A small circuit board on the back of a machine plate needs a closed housing against dust, splashes and fingers.

- Board: 62 x 44 x 1.6 mm. It stands on four 6 mm hexagon standoffs, which screw into the plate at the corners of a 45 x 28 mm rectangle centred under the board.
- Plugs rise 9.8 mm above the board.
- Three M12 cable glands: two side by side on a long wall, in line with plugs 26 mm apart, and one on a short wall. Each has a nut inside, 18 mm across flats and 5 mm thick.
- The lid is a flat clear sheet, taken off with a screwdriver, with a 2 mm sponge gasket 3 mm wide under it.
- 24 V only. No mould can be paid for.
- 200 a year.

Without a mould, and with holes in three directions, the box is best sintered from PA12, all holes included. Walls and floor are 2 mm, and the inside is 70 x 52 mm.

The board sits 2.5 mm off centre both ways. That leaves 6.5 mm on the two gland sides, so it passes the 5 mm nuts, and 1.5 mm on the others. The glands sit 35 mm above the plate, where their nuts clear the plugs. With the lid's flange above them the box comes to 48 mm deep.

The standoffs clamp the floor to the plate through four 3.4 mm holes, so the box needs no screws of its own. Around the mouth runs a flange with a seat 3.3 mm wide and 1.3 mm deep, which squeezes the gasket by 35%. The lid's screws cut their threads in four corner bosses, outside the gasket.

The part in build123d (millimetres):

```python
"""Junction box. Shuts the board off from hands, dust and splashes. Origin in the middle of its floor, which the standoffs clamp to the plate"""

from build123d import *

CLEARANCE = {3: 3.4, 4: 4.5, 5: 5.5, 6: 6.6}
TAPPING_PILOT = 2.3
SMALL_LEAD = 0.3
GASKET_PLAY = 0.3
GASKET_SEAT_DEEP = 1.3
BOARD_HOLE_X = 22.5
BOARD_HOLE_Y = 14
STANDOFF_M = 3
COIL_SOCKET = (-13, 6)
HOST_SOCKET = (13, 6)
BOX_W, BOX_H, BOX_R, BOX_DEEP, BOX_WALL = 70, 52, 5, 48, 2  # junction box; width, height and radius are those inside
BOX_SHIFT = 2.5  # the board lies so far from its middle, and passes the glands' nuts
FLANGE_W, FLANGE_T, FLANGE_R, BOSS_W, BOSS_H = 6, 3, 5, 11, 11
LID_GASKET_W = 3
GLAND_HOLE = 12.2
GLAND_UP = 35
SWITCH_GLAND_Y = 10
BOARD_HOLES = [(i * BOARD_HOLE_X, k * BOARD_HOLE_Y) for i in (-1, 1) for k in (-1, 1)]
LID_W, LID_H = BOX_W + 2 * (BOX_WALL + FLANGE_W), BOX_H + 2 * (BOX_WALL + FLANGE_W)
LID_SCREWS = [(i * (LID_W / 2 - FLANGE_R), k * (LID_H / 2 - FLANGE_R)) for i in (-1, 1) for k in (-1, 1)]
DOWN = (Align.CENTER, Align.CENTER, Align.MAX)
TO_FRONT = (90, 0, 0)
TO_PAD = (0, -90, 0)
GLAND_SEATS = [*[Location((x + BOX_SHIFT, -BOX_H / 2 - BOX_WALL, GLAND_UP), TO_FRONT) for x, _ in (COIL_SOCKET, HOST_SOCKET)],
               Location((-BOX_W / 2 - BOX_WALL, SWITCH_GLAND_Y, GLAND_UP), TO_PAD)]


def hole(d, depth, lead=0):
    Cylinder(d / 2, depth, align=DOWN, mode=Mode.SUBTRACT)
    if lead:
        countersink(d, d + 2 * lead)


def countersink(d, mouth):
    Cone(d / 2, mouth / 2, (mouth - d) / 2, align=DOWN, mode=Mode.SUBTRACT)


def box_outline(grown=0):
    """The junction box's inside, grown all round."""
    with BuildSketch(mode=Mode.PRIVATE) as outline:
        RectangleRounded(BOX_W + 2 * grown, BOX_H + 2 * grown, BOX_R + grown)
    return outline.sketch


with BuildPart() as box:
    extrude(box_outline(BOX_WALL), amount=BOX_DEEP)
    with BuildSketch(Plane.XY.offset(BOX_DEEP)):
        RectangleRounded(LID_W, LID_H, FLANGE_R)
    extrude(amount=-FLANGE_T)
    with BuildSketch(Plane.XY.offset(BOX_DEEP)):  # a boss under each corner of the flange
        RectangleRounded(LID_W, LID_H, FLANGE_R)
        Rectangle(LID_W, LID_H - 2 * BOSS_W, mode=Mode.SUBTRACT)
        Rectangle(LID_W - 2 * BOSS_W, LID_H, mode=Mode.SUBTRACT)
    extrude(amount=-BOSS_H)
    extrude(Pos(0, 0, BOX_WALL) * box_outline(), amount=BOX_DEEP, mode=Mode.SUBTRACT)
    extrude(Pos(0, 0, BOX_DEEP) * box_outline(LID_GASKET_W + GASKET_PLAY), amount=-GASKET_SEAT_DEEP, mode=Mode.SUBTRACT)
    with Locations(*[(x, y, BOX_DEEP) for x, y in LID_SCREWS]):
        hole(TAPPING_PILOT, BOSS_H, SMALL_LEAD)
    with Locations(*[(x + BOX_SHIFT, y + BOX_SHIFT, BOX_WALL) for x, y in BOARD_HOLES]):
        hole(CLEARANCE[STANDOFF_M], BOX_WALL)
    with Locations(*GLAND_SEATS):
        hole(GLAND_HOLE, BOX_WALL)

result = box.part
```
